An M8 locknut draws a wheel axle's bearings together, but it can't reach them. Taking the inner bearing's end face as zero, the axle runs on as an 8 mm journal for 1 mm, then as a 3 mm wide thread relief of 6.2 mm diameter, and only then as M8 thread. This part passes the nut's force, up to 2 kN, to the bearing's inner ring, which is 12.5 mm across. It turns with the axle and mustn't touch the shield or the outer ring. It works indoors in a closed housing, and 200 are needed a year.

A plain sleeve does this, turned from stainless 303 bar and parted off. It is 5 mm long: 4 mm spans the journal's end and the relief, and the last millimetre covers the first thread, so the nut tightens on the sleeve before it runs out of thread.

The outside is 12 mm, just inside the 12.5 mm ring, so it stays off the shield. The 8.2 mm bore slides over the thread. The ring that remains has π/4 × (12² − 8.2²) = 60 mm², and 2 kN puts 33 MPa on it, little for steel. A printed sleeve would creep under that pressure and let the bearings go slack.

The part in build123d (millimetres):

```python
"""Axle collar."""

from build123d import *

COLLAR_L = 5
SPACER_D = 12
SPACER_BORE = 8.2
ON = (Align.CENTER, Align.CENTER, Align.MIN)
CUT = Mode.SUBTRACT


def rod(d, z0, z1, at=((0, 0),), mode=Mode.ADD):
    """Cylinders from z0 to z1 at each place."""
    with Locations(*at), Locations((0, 0, z0)):
        Cylinder(d / 2, z1 - z0, align=ON, mode=mode)


outer = SPACER_D
bore = SPACER_BORE
length = COLLAR_L

with BuildPart() as sleeve:
    rod(outer, 0, length)
    rod(bore, 0, length, mode=CUT)

result = sleeve.part
```
